This part closes the bottom of a 250 mL measuring cylinder and keeps it standing. With the bench as datum, it meets an upright borosilicate 3.3 tube, 41 mm outside and 37 mm inside, whose square end sits 19 mm up on the same axis; the joint must be liquid-tight with no crevice. The tube weighs 165 g, centred 168 mm up, and holds 250 g of water centred 133 mm up. Its spout points 145° from +x. The cylinder must survive a 15° lean in any direction, empty or full, must not roll once fallen, and may be pushed with 20 N at the mouth, 317 mm up, while this part is held. Keep within a 110 mm circle and 120 g. It sees ethanol, bleach and a 121 °C autoclave, and 20,000 are needed a year.

The joint decides the material: fused glass leaves no crevice, and only the tube's own borosilicate 3.3 shrinks with it. A gob is pressed between die and plunger, which suits 20,000 a year and asks for 5° draft and round edges.

A hexagon 85 mm across flats stops rolling and measures 94 mm across its rounded corners, one of which lies under the spout. Its tipping line is 41.7 mm from the axis at a flat, so the full cylinder, centred about 122 mm up, goes over at about 19°.

A dome rises to a collar that ends at 41 and 37 mm, 19 mm up, so equal walls meet in the flame. A 2 mm fillet at the collar's root spreads the bending from the push.

The vessel's floor is 5.5 to 6.5 mm thick over a hollow 11 mm deep. Solid, the part would weigh about 150 g; hollow, it is about 90 g. The border left around the hollow is ground flat to stand on.

The model, in build123d:

```python
"""Foot. stock: glass left under the border, to be ground off."""

import math
from build123d import *

TUBE_D, WALL = 41, 2
TUBE_R = TUBE_D / 2
BORE_R = TUBE_R - WALL
SEAL_Z = 19  # the tube's open end is butt-fused to the foot's collar, wall to wall
SPOUT_AT = 145  # degrees from +x, over a corner of the foot
FOOT_AF, FOOT_T = 85, 6.5
CORNER_R, EDGE_R = 12, 2
DRAFT = 5
BEVEL = 0.8  # lower edge, on top of which the press tools part
DOME_R, DOME_CURVE, BLEND_R = 35, 30, 3
SHOULDER_R, SHOULDER_Z = 23.5, 15.5  # top of the dome
COLLAR_BLEND = WALL  # between shoulder and collar
FLOOR_Z, COVE_R = 16.5, 2.5  # the vessel's floor, and its inside corner
KICK_R, KICK_H = 12, 1  # raised middle of the floor
HOLLOW_R = 37  # the border outside this is ground flat
HOLLOW_TOP_R, HOLLOW_H, HOLLOW_BLEND = 18, 11, 15  # roof of the hollow underside


def collar_root(z):
    """How much the draft thickens each side of the collar at this height."""
    return (SEAL_Z - z) * math.tan(math.radians(DRAFT))


def well():
    """What the liquid fills within the foot's collar."""
    with BuildPart() as body:
        with BuildSketch(Plane.XZ):
            with BuildLine():
                kick = TangentArc((0, FLOOR_Z + KICK_H), (KICK_R, FLOOR_Z), tangent=(1, 0))
                FilletPolyline(kick @ 1, (BORE_R - collar_root(FLOOR_Z), FLOOR_Z), (BORE_R, SEAL_Z), radius=COVE_R)
                Polyline((BORE_R, SEAL_Z), (0, SEAL_Z), kick @ 0)
            make_face()
        revolve(axis=Axis.Z)
    return body.part


stock = 0

with BuildPart() as foot:
    # Hexagonal plate
    with BuildSketch(Plane.XY.offset(BEVEL)) as outline:
        RegularPolygon(FOOT_AF / 2, 6, major_radius=False, rotation=SPOUT_AT)
        fillet(outline.vertices(), CORNER_R)
    extrude(amount=FOOT_T - BEVEL, taper=DRAFT)
    fillet(foot.edges().group_by(Axis.Z)[-1], EDGE_R)
    extrude(foot.faces().sort_by(Axis.Z)[0], amount=BEVEL + stock, taper=45)
    # Dome, rising to a collar of the tube's own section
    with BuildSketch(Plane.XZ):
        with BuildLine():
            dome = RadiusArc((DOME_R, FOOT_T), (SHOULDER_R, SHOULDER_Z), -DOME_CURVE)
            FilletPolyline(dome @ 1, (TUBE_R + collar_root(SHOULDER_Z), SHOULDER_Z), (TUBE_R, SEAL_Z), radius=COLLAR_BLEND)
            Polyline((TUBE_R, SEAL_Z), (0, SEAL_Z), (0, FOOT_T), dome @ 0)
        make_face()
    revolve(axis=Axis.Z)
    fillet(foot.edges().filter_by(GeomType.CIRCLE).filter_by(lambda e: round(e.radius, 3) in (DOME_R, SHOULDER_R)), BLEND_R)
    add(well(), mode=Mode.SUBTRACT)
    # Hollow underside
    with BuildSketch(Plane.XZ):
        with BuildLine():
            FilletPolyline((HOLLOW_R, 0), (HOLLOW_TOP_R, HOLLOW_H), (0, HOLLOW_H), radius=HOLLOW_BLEND)
            Polyline((0, HOLLOW_H), (0, -BEVEL), (HOLLOW_R + BEVEL, -BEVEL), (HOLLOW_R, 0))
        make_face()
    revolve(axis=Axis.Z, mode=Mode.SUBTRACT)

result = foot.part
```
